Seal the bonnet of an ultra-high-vacuum gate valve to its body. The joint is a long rectangle. Each side has a knife edge on a line of 185 x 31 mm with 4 mm corner radii. The edges have 0.2 mm tips and 45° flanks, and each tip lies 0.4 mm below the face round it. Round each edge is a recess, whose outer wall stands 2.1 mm outside that line and must also locate the seal.

Ten screws press the joint with 100 kN in all. Each edge should bite 0.15 mm, and the steel faces must not touch, or they would take load from the seal.

The joint holds 1e-10 mbar against air, and the whole body may leak no more than 5e-10 mbar l/s. It bakes at 250 °C while squeezed. The seal is replaced whenever the bonnet is lifted for service. New valves take 600 a year.

This seal stays squeezed through a 250 °C bake, which rules out rubber. I use oxygen-free copper, laser-cut as one closed frame from annealed sheet. It is soft enough for the edges to bite, gives off little gas, and has no joint that could leak.

**Width.** The frame is 4 mm wide, 189 x 35 mm outside. It lies 0.1 mm inside the recess's outer wall, which keeps the knife edges on its centre line.

**Thickness.** At 1.5 mm, less two bites of 0.15 and two sunk depths of 0.4, the steel faces stay 0.4 mm apart. At 1.1 mm they would touch.

**Pressure.** The line is 425 mm long, so it carries 100 kN/425 = 235 N/mm. At full bite each edge is 0.2 + 2 x 0.15 = 0.5 mm wide, which gives about 470 MPa, enough to make annealed copper flow against the edge.

The model, in OpenSCAD:

```openscad
// Bonnet gasket.

$fn = 96;

LAND_L = 185;
LAND_B = 31;
LAND_R = 4;
GASKET_W = 4;
GASKET_T = 1.5;

eps = 0.01;

// The line of the bonnet's seal, or a line so far outside it.
module land_edge(out) {
    offset(r = LAND_R + out)
        square([LAND_L - 2 * LAND_R, LAND_B - 2 * LAND_R], center = true);
}

difference() {
    linear_extrude(GASKET_T)
        land_edge(GASKET_W / 2);
    translate([0, 0, -eps])
        linear_extrude(GASKET_T + 2 * eps)
            land_edge(-GASKET_W / 2);
}
```
